A soft bumper is needed round the feed thread on top of a flaring tool's steel neck, to catch the feed's flange if it ever comes down too far. Measured from the neck's top face, which is about 33 mm across, there is a Ø28 mm recess 3 mm deep, with a Ø29 mm groove in its lowest 1.3 mm. An M24 threaded sleeve turns through the middle and must not rub. In normal work its Ø31 mm flange comes down to 2.75 mm above the face. The ring is pushed in by hand before the sleeve is fitted, must stay in without glue, and meets grease, oil and cold vans. Yearly need: 4,000.

It has to give when pushed in and when struck, and resist grease, so I mould it in TPU. The visible rim is 31 mm across, like the flange, and 2.5 mm high, which stays 0.25 mm below the flange's lowest normal position. Its top edge has a 1.5 mm radius.

The spigot is 2.8 mm long, so the rim seats before the spigot touches the recess floor. Its bead is a barb: it starts flush with the Ø28 mm spigot, grows to Ø28.8 mm, and has a square back that catches in the groove. It squeezes in by 0.4 mm a side on the way.

The bore widens from 24.4 to 24.6 mm, which clears the thread and gives the core pin draft. Once the sleeve is in, only about 0.2 mm a side is free, so the bead can't easily spring back out.

The part in OpenSCAD (millimetres):

```openscad
// Neck ring.

$fn = 96;
eps = 0.01;

// soft bumper round the feed thread
RING_D = 31;
RING_H = 2.5;
RING_BORE = 24.4;
RING_FILLET = 1.5;

// its bead snaps into a groove of the neck
SPIGOT_D = 28;
SPIGOT_H = 3;
BEAD = 0.4;
BEAD_W = 1.3;
BEAD_PLAY = 0.2;

BORE_FLARE = 0.1;

// An upright cone that stands at height z.
module cone(r0, r1, height, z) {
    translate([0, 0, z])
        cylinder(r1 = r0, r2 = r1, h = height);
}

module ring() {
    r = RING_D / 2;
    f = RING_FILLET;
    rotate_extrude()
        polygon([
            [0, 0],
            [r, 0],
            for (a = [0 : 3.75 : 90])
                [r - f + f * cos(a), RING_H - f + f * sin(a)],
            [0, RING_H]
        ]);
}

module spigot() {
    translate([0, 0, BEAD_PLAY - SPIGOT_H])
        cylinder(d = SPIGOT_D, h = SPIGOT_H - BEAD_PLAY + eps);
}

module bead() {
    cone(SPIGOT_D / 2 - BEAD / 2, SPIGOT_D / 2 + BEAD, BEAD_W - 1.5 * BEAD_PLAY, BEAD_PLAY - SPIGOT_H);
}

module bore() {
    h = SPIGOT_H + RING_H;
    // runs on past the top face at the same slope
    cone(RING_BORE / 2, RING_BORE / 2 + BORE_FLARE * (h + eps) / h, h + eps, -SPIGOT_H);
}

difference() {
    union() {
        ring();
        spigot();
        bead();
    }
    bore();
}
```
